On the outside of a rescue robot's 3 mm aluminium side plate, a fuse board for 20 A must stand 3 mm off the metal, and its leads must pass through a window in the plate without touching the cut edge. The board measures 47 × 34 mm; from its centre, M3 screws pass at x = ±19.5, y = −13, and the window runs from y = 7 to 16.5, with its left end slanting from x = −19 below to −12 above and its right end beyond x = 20. Under the board, two screw heads 5.7 mm wide stand 1.65 mm off the plate, at x = −9, y = −14.5 and x = 8.5, y = −14. Five leads up to 2.6 mm thick go through at y = 10.5, between x = −11 and 11.2, and their plugs, up to 5.6 mm high, must pass as well. The robot jolts over rubble, and ten are made a year.

Two jobs meet here, holding the board off the plate and lining the window, and one insulating piece can do both. A 1.5 mm sheet with the board's outline lies on the plate. Two bosses round the screws are 3 mm high and set the board's distance, which leaves 1.5 mm over the sheet for the solder ends.

A collar with a 1.5 mm wall drops into the window with 0.15 mm of play. It is 3.5 mm deep, so it stands 0.5 mm proud of the plate's far side and covers that edge too. Its opening is 9.5 − 2 × 1.65 = 6.2 mm high, enough for a 5.6 mm plug. The collar ends at x = 14, just past the last lead. The sheet is cut away between the bosses, where it would otherwise lie on the two screw heads; these stay 3 − 1.65 = 1.35 mm clear of the board.

A slanted, thin-walled collar on a sheet would be slow to mill, and ten a year don't pay for a mould, so it is printed in nylon powder.

CAD program (CadQuery, mm):

```python
"""Board carrier. Holds the power board off the side plate; its collar lines the plate's window, so that no lead touches a cut edge."""

import cadquery as cq

M3_HOLE = 3.4
BOSS_D = 7
PLATE_T = 3
WINDOW = [(11, 154.5), (51, 154.5), (44, 164), (5, 164)]
COVER_AT = (-32, 147.5)
COVER_SCREWS = [(-51.5, 134.5), (-12.5, 134.5)]
POWER_BOARD = (47, 34)
POWER_BOARD_R = 4
POWER_GAP = 3
CARRIER_T, CARRIER_GAP, LINER_END, LINER_PLAY = 1.5, (32, 20), -18, 0.15


def on_cover(x, z):
    return x - COVER_AT[0], z - COVER_AT[1]


window = cq.Wire.makePolygon(
    [cq.Vector(*on_cover(min(-x, LINER_END), z)) for x, z in WINDOW[::-1]], close=True
)
window = window.fillet2D(2, window.Vertices())


def window_inset(distance):
    return cq.Workplane("XY").newObject([window]).toPending().offset2D(-distance)


screws = [on_cover(*at) for at in COVER_SCREWS]
gap = (
    cq.Workplane("XY")
    .center(0, (CARRIER_GAP[1] - POWER_BOARD[1]) / 2)
    .rect(*CARRIER_GAP)
    .extrude(CARRIER_T)
)
bosses = cq.Workplane("XY").pushPoints(screws).circle(BOSS_D / 2).extrude(POWER_GAP)

part = (
    cq.Workplane("XY")
    .rect(*POWER_BOARD)
    .extrude(CARRIER_T)
    .edges("|Z")
    .fillet(POWER_BOARD_R)
    .cut(gap)
    .union(window_inset(LINER_PLAY).extrude(-(PLATE_T + 0.5)))
    .cut(window_inset(LINER_PLAY + CARRIER_T).extrude(2 * PLATE_T, both=True))
    .union(bosses)
    .copyWorkplane(cq.Workplane("XY", origin=(0, 0, POWER_GAP)))
    .pushPoints(screws)
    .hole(M3_HOLE)
)

result = part
```
